Reserve buoyancy for the bottom of a round hull, in case it floods. Heights count from the floor's lowest inside point, on the hull's axis; angles run round that axis.

- Floor: a sphere of 258 mm inside radius.
- Above: a tray with its underside at 68 mm and screw heads hanging 3 mm below it. Beyond 142 mm radius, other foam starts at 69 mm.
- Middle: ballast discs, 116 mm across.
- Posts of 16 mm diameter stand at 125 mm radius, at 45, 135, 235 and 305 degrees.
- A leak probe with an 8 mm stem hangs at 71 mm radius, 135 degrees. Water must be able to run to it.
- A bar under the tray fills 252 to 288 degrees.
- Three equal blocks, displacing at least 1.2 litres together and fixed for good; 15 a year.

Three equal sectors fit between the posts, with the bar's quarter left open. Each spans 78 degrees. Centred at -5, 90 and 185 degrees, they leave two 17 degree channels, about 20 mm wide at the inner end, where two posts and the probe stand and where leaking water runs to the probe.

Each block runs from 66 to 162 mm radius, which clears the ballast by 8 mm. Its top lies at 64 mm, 1 mm under the screw heads. The underside follows the 258 mm sphere, so it beds on the floor for bonding. Only the innermost 5 mm is flat, because the block is 54 mm high at most.

One block displaces 0.48 litres, so three give 1.4 against the 1.2 asked. Rigid closed-cell foam doesn't soak up water, and a router cuts the spherical face from a slab without a mould.

The part in CadQuery (millimetres):

```python
"""Bilge foam.

The block's z = 0 is its top face, 64 mm above the floor's lowest inside point.
BILGE_TOP and CROWN_Z count from the top of the bowl's flange, 168 mm above that point.
"""

import math
import cadquery as cq

BOWL_DEPTH = 170
CROWN_R = 260
WALL = 2
CROWN_Z = CROWN_R - BOWL_DEPTH
BILGE_SPAN = 78
BILGE_IN, BILGE_OUT, BILGE_TOP, BILGE_H = 66, 162, -104, 54

span = BILGE_SPAN
inner = BILGE_IN
outer = BILGE_OUT
top = BILGE_TOP
height = BILGE_H

crown_r = CROWN_R - WALL
crown_z = CROWN_Z - top


def bowl_inside(x):
    """Height of the bowl's inside face at that radius, counted from the block's top."""
    return crown_z - math.sqrt(crown_r**2 - x**2)


flat = math.sqrt(crown_r**2 - (crown_z + height) ** 2)  # outer radius of the flat underside
middle = (flat + outer) / 2

block = (
    cq.Workplane("XZ")
    .moveTo(inner, 0)
    .lineTo(inner, -height)
    .lineTo(flat, -height)
    .threePointArc((middle, bowl_inside(middle)), (outer, bowl_inside(outer)))
    .lineTo(outer, 0)
    .close()
    .revolve(span, (0, 0, 0), (0, 1, 0))
    .rotate((0, 0, 0), (0, 0, 1), -span / 2)
)

result = block
```
